The lifting head of an underwater dredging robot swings on pins, and its two cylinders hang on the same kind. Each robot has six, so 240 are needed a year.

What each pin joins:
- An eye 25 mm wide sits midway between two 8 mm plates that are 27 mm apart.
- The plates' holes are reamed to 20 mm; the eye's bore is slightly larger.
- The outer face of one plate has an M5 thread 15.5 mm from the pin's axis, for locking.

What it must do:
- Carry 20 kN across its axis, at least 55° away from the line between axis and M5 thread.
- Neither turn nor come out.
- Bring grease to the middle of the eye from a standard M6 nipple reachable from outside.
- Live in sludge and water, and still draw out after years.

To draw out after years in sludge the pin must not rust, so it is turned from 304. The shank is 19.95 mm, a sliding fit in the reamed holes, and 46 mm long: 43 mm across the plates plus 3 mm with a tapered lead-in.

A 42 mm head, 4 mm thick, is large enough to hold a 5.5 mm hole at 15.5 mm from the axis. One M5 screw through it stops the pin from turning and from coming out.

Shear is low: 20,000 / (2 × 293) = 34 MPa, with the grease bore taken off. Bending governs. With the load spread over the eye, the moment is 10,000 × (17.5 − 6.25) = 112 N·m, or about 145 MPa on the plain shank.

Grease enters through an M6 thread in the head, runs down a 5 mm bore and leaves by a 3 mm cross hole 21.5 mm under the head, the eye's middle. The cross hole lies in line with the screw hole, so it stays away from the most stressed fibres.

CAD program (FreeCAD, mm):

```python
"""Pin. Grease goes from a nipple in its head to the middle of the eye."""

import FreeCAD as App
import Part
from FreeCAD import Vector

PIN_D = 20
ARM_T = 8
ARM_GAP = 27
PIN_HEAD, PIN_HEAD_T, KEEPER_AT = 42, 4, 15.5  # a screw through the head keeps each pin from turning and from coming out
ARM_OUT = ARM_GAP / 2 + ARM_T
CLEAR = {3: 3.4, 4: 4.5, 5: 5.5, 6: 6.6, 8: 9, 10: 11, 12: 13.5, 16: 17.5, 20: 22}
WAYS = {"+y": Vector(0, 1, 0), "+z": Vector(0, 0, 1), "-z": Vector(0, 0, -1)}


def bore(d, length, x, y, z, way="+z"):
    return Part.makeCylinder(d / 2, length, Vector(x, y, z), WAYS[way])


def half_section(*points):
    """The half section of a round piece about z, from (diameter, z) pairs."""
    corners = [Vector(d / 2, 0, z) for d, z in points]
    return Part.Face(Part.makePolygon(corners + corners[:1]))


GREASE_HOLE = 3
PIN_L, PIN_SHANK = 2 * ARM_OUT + 3, PIN_D - 0.05
PIN = [(0, PIN_HEAD_T), (PIN_HEAD - 1, PIN_HEAD_T), (PIN_HEAD, PIN_HEAD_T - 0.5), (PIN_HEAD, 0), (PIN_SHANK, 0), (PIN_SHANK, 2 - PIN_L), (PIN_D - 2, -PIN_L), (0, -PIN_L)]

pin = half_section(*PIN).revolve(Vector(0, 0, 0), Vector(0, 0, 1), 360)
pin = pin.cut(bore(5, PIN_HEAD_T + ARM_OUT + GREASE_HOLE, 0, 0, PIN_HEAD_T, "-z"))
pin = pin.cut(bore(6, 8, 0, 0, PIN_HEAD_T, "-z"))
pin = pin.cut(bore(GREASE_HOLE, PIN_D, 0, -PIN_D / 2, -ARM_OUT, "+y"))
pin = pin.cut(bore(CLEAR[5], PIN_HEAD_T, 0, -KEEPER_AT, 0))

result = pin.removeSplitter()
Part.show(result)
```
